We need a see-through lid for a 12,000 rpm bench centrifuge. Origin: spin axis at table level, front −y, b = degrees from the front.

- It shuts on a land from 80 mm radius to 84 at the front and 85 at the sides and back, at z = 56 − 3.5 cos b + 21.5/(1 + (b/28)²).
- Inside it, a collar of 78 mm radius reaches z = 81, and the rotor sweeps 65 mm radius up to z = 107. The machine may be 150 high.
- Hinge: 3 mm pin at y = 95, z = 66, between uprights 40 mm apart, over a deck at z = 59. A 6.5 by 16 mm spring coil sits on the pin. Stop at 90 to 100° against a step at y = 97.4, z = 51.5 to 59.
- Latch: a 7 mm wide nose, underside z = 68.4, tip y = −82, under a slot 14 mm wide from y = −82.6 to −79.1.
- A 2 × 4 mm magnet stands at (−72.2, −40), just above the land.

Air leaves at the back. Expect 50 N up or down, and ethanol wipes. 10,000 a year.

Polycarbonate is clear and tough, which suits a cover over a fast rotor; whether it contains a burst, and bears the 50 N and the ethanol, must still be tested. It is moulded as a 2.5 mm dome with its crown at z = 135, and its rim follows the land's curve.

The catch is a tongue 13 mm wide and 2.5 mm thick that hangs below the rim to z = 64. The nose enters its window above a 4 mm sill. Because the tongue hangs below the rim, one slide makes the window and no lifter is needed inside. Its tip is tapered to find the slot.

At the back, a hood 39 mm wide fits between the uprights, with 3.8 mm cheeks for the pin and a pocket for the spring. Its tail meets the step flat at 96°, with the lid's weight already past the pin, so it stays open. A notch under the hood, 24 mm wide and 2 mm high, lets the air out. A small rib inside the wall holds the magnet.

The model, in CadQuery:

```python
"""Lid."""

import math
import cadquery as cq

DRAFT = 0.6
WAVE_Z, WAVE_TILT, CREST, CREST_W = 56, 3.5, 21.5, 28  # the shoulder that the lid shuts on
REAR_X = 31
DECK_Z = 59
DOME = [(85.4, 56), (83.8, 74), (81.8, 86), (77.5, 99), (71.5, 109), (64.5, 116.5), (52.5, 124.5), (39, 129.8), (20, 133.8), (0, 135)]
LID_WALL, LID_OPEN = 2.5, 96
PIN_Y = 95
PIN_Z = 66
PIN_D = 3
HOOD_X, HOOD_R, HOOD_Z, CHEEK = 19.5, 6.5, 73, 3.5
TAIL = 12.5
STOP_Y = 97.4
TONGUE_Y, TONGUE_Z, TONGUE_W, TONGUE_T = -79.7, 64, 13, 2.5  # in place of a lug inside the rim, which needs a lifter in the mould
CATCH_Z = 68
CATCH_H = 5
SENSOR_AT, MAGNET_R, MAGNET_D, MAGNET_L = -61, 82.5, 2, 4
OUTLET_W, OUTLET_H = 24, 2  # the rotor draws cooling air past the motor and blows it out under the hood
TORSION_WIRE = 1.3
TORSION_R = 2.6
PLAY = 0.2
LATCH_W = 7


def tan(degrees):
    return math.tan(math.radians(degrees))


def oval(bearing, x, y, z=0):
    return cq.Vector(x * math.sin(math.radians(bearing)), -y * math.cos(math.radians(bearing)), z)


def wave(bearing):
    return WAVE_Z - WAVE_TILT * math.cos(math.radians(bearing)) + CREST / (1 + (bearing / CREST_W) ** 2)


def at_sensor(body, z=0):
    return body.translate((0, -MAGNET_R, z)).rotate((0, 0, 0), (0, 0, 1), SENSOR_AT)


def turned(*points):
    """A solid of revolution about z through the points (r, z)."""
    return cq.Workplane("XZ").polyline(points).close().revolve(360, (0, 0, 0), (0, 1, 0))


def block(x0, x1, y0, y1, z0, z1, draft=0):
    """A box that narrows by its draft from z0 toward z1."""
    return (
        cq.Workplane("XY", origin=((x0 + x1) / 2, (y0 + y1) / 2, z0))
        .rect(x1 - x0, y1 - y0)
        .extrude(z1 - z0, taper=draft)
    )


def ringed(*rings):
    """A ruled solid through closed rings, each a function from the bearing to a point."""
    curves = [
        cq.Edge.makeSpline([ring(7.5 * k - 180) for k in range(48)], periodic=True, parameters=list(range(49)))
        for ring in rings
    ]
    return cq.Workplane(obj=cq.Solid.makeLoft([cq.Wire.assembleEdges([c]) for c in curves], True))


def pilot(d, depth):
    """A cored blind hole, from its mouth upward."""
    return turned((0, 0), (d / 2 + 0.05, 0), (d / 2 + 0.05 - depth * tan(DRAFT), depth), (0, depth))


def dome(inset):
    skin = cq.Edge.makeSpline(
        [cq.Vector(r, z, 0) for r, z in DOME],
        tangents=[cq.Vector(-tan(4.5), 1, 0), cq.Vector(-1, 0, 0)],
    )
    points = []
    for k in range(17):
        point, along = skin.positionAt(k / 16), skin.tangentAt(k / 16)
        points.append((point.x - along.y * inset, point.y + along.x * inset))
    ends = [(t.x, t.y) for t in (skin.tangentAt(0), skin.tangentAt(1))]
    return (
        cq.Workplane("XZ")
        .spline(points, tangents=ends)
        .lineTo(0, points[0][1])
        .close()
        .revolve(360, (0, 0, 0), (0, 1, 0))
        .rotate((0, 0, 0), (0, 0, 1), 90)
    )


def below_rim(r):
    return ringed(lambda a: oval(a, r, r, 30), lambda a: oval(a, r, r, wave(a)),
                  lambda a: oval(a, 70, 70, wave(a)), lambda a: oval(a, 69, 69, 45))


def tail_face(reach):
    """How high above the pin the tail's underside lies, so far behind the pin."""
    y, z, turn = STOP_Y - PIN_Y, DECK_Z - PIN_Z, math.radians(LID_OPEN)
    stop_y = y * math.cos(turn) - z * math.sin(turn)
    stop_z = y * math.sin(turn) + z * math.cos(turn)
    return stop_z + (reach - stop_y) * tan(LID_OPEN + 1 - 90)


def hood_relief():
    """What is taken off the hood's lower back, so that it can turn above the deck."""
    r, end = HOOD_R, TAIL + 1
    return (
        cq.Workplane("YZ", origin=(0, PIN_Y, PIN_Z))
        .moveTo(0, -r)
        .lineTo(0, -20)
        .lineTo(end, -20)
        .lineTo(end, tail_face(end))
        .lineTo(r + 0.17, tail_face(r + 0.17))
        .lineTo(r, 0)
        .threePointArc((r * math.sqrt(0.5), -r * math.sqrt(0.5)), (0, -r))
        .close()
        .extrude(HOOD_X + 5, both=True)
    )


def catch_window():
    """The window in the tongue; the latch's nose bears on its sill."""
    return (
        cq.Workplane("XZ", origin=(0, TONGUE_Y + 1, CATCH_Z + CATCH_H / 2))
        .rect(LATCH_W + 1.2, CATCH_H)
        .extrude(5)
        .edges("|Y")
        .fillet(0.5)
    )


def tongue():
    """It runs out in the dome's wall, and its tip leads into the shoulder's slot."""
    front, root, lead = TONGUE_Y - TONGUE_T, 85, TONGUE_Z + 1.2
    outline = (
        cq.Workplane("XZ")
        .polyline([(-TONGUE_W / 2 + 0.2, TONGUE_Z), (TONGUE_W / 2 - 0.2, TONGUE_Z),
                   (TONGUE_W / 2 + 0.2, root), (-TONGUE_W / 2 - 0.2, root)])
        .close()
        .extrude(-front + 1)
        .edges("|Y")
        .edges("<Z")
        .fillet(2)
    )
    return (
        cq.Workplane("YZ")
        .polyline([(front + 0.9, TONGUE_Z), (TONGUE_Y - 0.8, TONGUE_Z), (TONGUE_Y, lead), (TONGUE_Y + 0.2, root),
                   (front + 1.5, root), (front, wave(0) + 1), (front + 0.1, lead)])
        .close()
        .extrude(TONGUE_W, both=True)
        .intersect(outline)
        .cut(catch_window())
    )


inner, under = HOOD_X - CHEEK, PIN_Z + TORSION_R + TORSION_WIRE / 2
pocket_top = wave(SENSOR_AT) + PLAY + MAGNET_L

# room for the spring
pocket = block(-inner, inner, 70, 110, 50, under, 1).cut(
    turned((0, 49), (DOME[0][0] - 0.4, 49), (DOME[0][0], HOOD_Z), (0, HOOD_Z))
)

hood = (
    block(-HOOD_X - 0.1, HOOD_X + 0.1, 70, PIN_Y + TAIL + 0.2, DECK_Z, HOOD_Z, 1)
    .edges(">>Y[-2]")
    .fillet(8)
    .faces(">Z")
    .edges("not <Y")
    .fillet(1.5)
    .cut(pocket)
    .cut(hood_relief())
    .cut(cq.Workplane("YZ", origin=(0, PIN_Y, PIN_Z)).circle(PIN_D / 2 + 0.1).extrude(REAR_X, both=True))
)

# takes the magnet, and runs out in the wall
rib = at_sensor(turned((0, 55), (2, 55), (2.3, 83), (0, 83))).intersect(
    turned((0, 55), (MAGNET_R + 1.5, 55), (MAGNET_R - 1.5, 83), (0, 83))
)

result = (
    dome(0)
    .union(hood)
    .cut(dome(LID_WALL))
    .cut(block(-OUTLET_W / 2, OUTLET_W / 2, 78, 88, 55, wave(180) + OUTLET_H, 1))
    .union(rib)
    .cut(below_rim(110))
    .cut(at_sensor(pilot(MAGNET_D + 0.1, 6), pocket_top - 6))
    .union(tongue())
)
```
